Wanted: a compound gear for the middle of a hobby servo's train. Its difficulty is that it must turn round a fixed hood, which covers the motor's pinion and carries this gear's 1.5 mm pin.

Datum: underside of its lower teeth.
- Hood: 6.8 mm across to height 3.05, then a 3.6 mm boss to 5.05, on which the gear rests. The pin rises from there.
- A fixed face above, at 11.25.
- Driven by a 10-tooth pinion, module 0.3, tip 3.7 mm, tooth 0.48 mm on the pitch circle, 9 mm away, up to height 2.35. Step 5:1.
- Drives a 35-tooth wheel, module 0.4, tip 14.3 mm, tooth 0.46 mm, on that same axis, heights 7.5 to 11.1. Step 3.5:1.
- Between the two, a pinion 7.85 mm across turns on that axis.

All mating gears are glass-filled nylon, 20° pressure angle, greased. Tooth forces at stall are 9.4 N in and 32 N out. Volume: 30,000 a year.

The hood leaves one shape: a bell. Its hollow is 7.4 mm across at the mouth, 0.3 mm clear of the hood all round. With a 0.9 mm wall it is 9.2 mm outside, which passes the neighbouring pinion by almost 0.5 mm. The bell's roof rests on the boss, and the bore runs from there through the upper pinion.

I mould it in acetal, since unlike plastics wear less on each other and both partners are nylon. The ten upper teeth are the weak place. They are 0.74 mm thick on the pitch circle, well over half the pitch, and one tooth sees 6 × 32 × 0.67 / (3.6 × 0.75²) = 64 MPa at stall. That is close to acetal's yield, but a stall is rare.

The lower wheel has 50 teeth and a 2 mm face. A ring recess from below leaves a 1.1 mm web. The bore is reamed to 1.53 mm for free running.

CAD program (CadQuery, mm):

```python
"""Second gear, built up from the underside of its lower teeth.

DECK, HOOD_TOP, BELL_TOP, STACK_TOP and the names in _Z are heights above the servo's underside; take off SECOND_Z (25.35) to get the brief's.
"""

import math
import cadquery as cq

DRAFT = 1
ROOT_R = 0.3
LEAD_IN = 0.3
CLOSE = 0.03
PINION, WHEEL = 0, 1
MESH_2 = dict(module=0.3, teeth=(10, 50), tips=(3.7, 15.36), thickness=0.48, backlash=0.15, gaps=(0.3, 0.3))
MESH_3 = dict(module=0.4, teeth=(10, 35), tips=(5.1, 14.3), thickness=0.74, backlash=0.15, gaps=(0.375, 0.25))
PRESSURE_ANGLE = 20
DECK = 23.5
THRUST_H = 0.3
GEAR_GAP = 0.35
FIRST_FACE, SECOND_FACE, THIRD_FACE, OUTPUT_FACE = 1.2, 2, 3.6, 4.8  # of the wheels
BELL_D, BELL_WALL = 9.2, 0.9  # the second gear's hub covers the hood
SECOND_RECESS, SECOND_WEB = (9.4, 12.2), 1.1  # its wheel is cored from below, between these diameters
FIRST_L = FIRST_FACE + SECOND_FACE + 2 * GEAR_GAP
THIRD_L = OUTPUT_FACE + GEAR_GAP + THIRD_FACE
FIRST_Z = DECK + THRUST_H
SECOND_Z = FIRST_Z + FIRST_FACE + GEAR_GAP
THIRD_Z = FIRST_Z + FIRST_L
STACK_TOP = THIRD_Z + THIRD_L
PIN_D = 1.5
GEAR_BORE = PIN_D + CLOSE  # reamed
HOOD_TOP = 30.4  # of the boss that carries the short pin
BELL_TOP = HOOD_TOP + BELL_WALL
SECOND_PINION_L = STACK_TOP - BELL_TOP


def polar(r, degrees):
    return r * math.cos(math.radians(degrees)), r * math.sin(math.radians(degrees))


def lean(height, degrees):
    return height * math.tan(math.radians(degrees))


def tip_radius(mesh, gear):
    return mesh["tips"][gear] / 2


def teeth(z, mesh, gear):
    """Involute teeth with round roots. A wheel has a tooth on +x, a pinion a gap."""
    module, count, gap = mesh["module"], mesh["teeth"][gear], mesh["gaps"][gear]
    angle, step = math.radians(PRESSURE_ANGLE), 360 / count
    base, tip = module * count / 2 * math.cos(angle), tip_radius(mesh, gear)
    root = module * (sum(mesh["teeth"]) / 2 - gap) - tip_radius(mesh, 1 - gear)
    foot = max(base, root + gap * module)
    thickness = mesh["thickness"] if gear == PINION else module * (math.pi - mesh["backlash"]) - mesh["thickness"]

    def half(r):
        roll = math.acos(base / r)
        return math.degrees(thickness / (module * count) + math.tan(angle) - angle - math.tan(roll) + roll)

    flank = [foot, foot + 0.4 * (tip - foot), tip]
    first = 0 if gear == WHEEL else step / 2
    outline = cq.Workplane("XY", origin=(0, 0, z)).moveTo(*polar(foot, first - half(foot)))
    for k in range(count):
        middle = first + step * k
        rising = [polar(r, middle - half(r)) for r in flank]
        falling = [polar(r, middle + half(r)) for r in reversed(flank)]
        outline = (
            outline.threePointArc(rising[1], rising[2])
            .lineTo(*falling[0])
            .threePointArc(falling[1], falling[2])
            .threePointArc(polar(root, middle + step / 2), polar(foot, middle + step - half(foot)))
        )
    return outline.close()


def turned(points):
    """A solid of revolution about z from its (radius, z) profile."""
    return cq.Workplane("XZ").polyline(points).close().revolve(360, (0, 0, 0), (0, 1, 0))


def socket(d, mouth, floor, lead_in, angle=0):
    """The room of a round hole from z = mouth up to z = floor, with its lead-in."""
    return turned([(0, mouth), (d / 2 + lead_in, mouth), (d / 2, mouth + lead_in), (d / 2 - lean(floor - mouth, angle), floor), (0, floor)])


def ring_recess(diameters, depth):
    """The room that cores a wheel between two diameters, with round inside corners."""
    inner, outer = diameters[0] / 2, diameters[1] / 2
    inward = lean(depth, DRAFT)
    recess = turned([(inner, 0), (outer, 0), (outer - inward, depth), (inner + inward, depth)])
    return recess.faces(">Z").edges().fillet(ROOT_R)


bell = BELL_TOP - SECOND_Z
hub = (
    cq.Workplane("XY")
    .circle(BELL_D / 2)
    .extrude(bell, taper=DRAFT)
    .faces(">Z")
    .edges()
    .fillet(ROOT_R + BELL_WALL / 3)
)
hood_room = socket(BELL_D - 2 * BELL_WALL, 0, bell - BELL_WALL, LEAD_IN, DRAFT).faces(">Z").edges().fillet(ROOT_R)

gear = (
    teeth(0, MESH_2, WHEEL)
    .extrude(SECOND_FACE)
    .union(hub)
    .edges(cq.selectors.NearestToPointSelector((0, 0, SECOND_FACE)))
    .fillet(ROOT_R)
    .union(teeth(bell, MESH_3, PINION).extrude(SECOND_PINION_L))
    .cut(hood_room)
    .cut(ring_recess(SECOND_RECESS, SECOND_FACE - SECOND_WEB))
    .cut(socket(GEAR_BORE, bell - BELL_WALL, bell + SECOND_PINION_L, LEAD_IN))
)

result = gear
```
